This roller hangs under a flat bar and holds a spinning steel ring in place on a wet polishing pad. Heights are measured down from the bar's underside.

The ring is 127.5 across; its wall runs from 16 to 48, where the pad begins. An O-ring tyre, 22 bore with a 6 cord, must touch it at 21. Two bearings, 8 × 19 × 6, sit one under the other on a fixed axle, from 4 to 16. Above them is a fixed spacer, 11 across; below them the axle's head, 11 across, ends at 19. The bearings' inner rings are 11.5 outside and must turn free of the roller.

Side load is up to 30 N, and speed up to 900 rpm. Silica slurry at pH 10 splashes everything. The tyre must be replaceable by hand. 240 a year, two per machine.

Slurry is the enemy of the bearings, so I shape the roller as a cup turned upside down. Its roof, 1 mm under the bar, covers both bearings and leaves only 0.5 round the spacer. Inside, the roof is relieved by 0.5 so that it touches the outer ring alone.

The body is 29 across and 26 high, in 316 stainless. The tyre stands out to 34, so only rubber meets the ring. Its groove has a root of 22 and lies at 21, below the bearings, because the ring's top edge is at 16. The overhang loads the lower bearing with 30 × 14 / 6 = 70 N, which is little for this size.

Under the groove the lip is only 24.5 across, so the tyre can be rolled on from below. Bearing seat and groove are turned in one chucking, which keeps the tyre true at 900 rpm. The part is passivated.

The part in build123d (millimetres):

```python
"""Yoke roller."""

from build123d import *

BEARING_FIT = 0.012  # a turning ring sits so tight: m5 on a shaft, N7 in a hub
ARM_LOW = 316
ARM_T = 6
ARM_TOP = ARM_LOW + ARM_T
ROLLER_D, ROLLER_LOW, TYRE_Z, TYRE = 29, 295, 301, (22, 6)
ROLLER_LIP = 24.5  # the tyre is rolled on over it
ROLLER_BEARING = (8, 19, 6)
ROLLER_BORE = 12
ROLLER_SPACER = 4
CUT = Mode.SUBTRACT


def section(*points):
    """Half section of a round piece: (radius, height), or (radius, height, rounding)."""
    with BuildSketch() as half:
        Polygon(*[point[:2] for point in points], align=None)
        for r, z, rounding in (point for point in points if len(point) == 3):
            fillet(half.vertices().sort_by_distance((r, z, 0))[0], rounding)
    return Plane.XZ * half.sketch


under = ARM_TOP

r, lip, seat = ROLLER_D / 2, ROLLER_LIP / 2, (ROLLER_BEARING[1] - BEARING_FIT) / 2
low, tyre = ROLLER_LOW - under, TYRE_Z - under
with BuildPart() as wheel:
    revolve(section((seat + 0.5, low), (lip - 0.5, low), (lip, low + 0.5), (lip, tyre), (r, tyre), (r, -1.5), (r - 0.5, -1), (ROLLER_BORE / 2, -1),
                    (ROLLER_BORE / 2, 0.5 - ROLLER_SPACER), (seat - 1.5, 0.5 - ROLLER_SPACER), (seat - 1.5, -ROLLER_SPACER), (seat, -ROLLER_SPACER), (seat, low + 1)), Axis.Z)
    with BuildSketch(Plane.XZ), Locations((TYRE[0] / 2 + TYRE[1], tyre)):
        SlotCenterToCenter(TYRE[1], TYRE[1])
    revolve(axis=Axis.Z, mode=CUT)

result = wheel.part
```
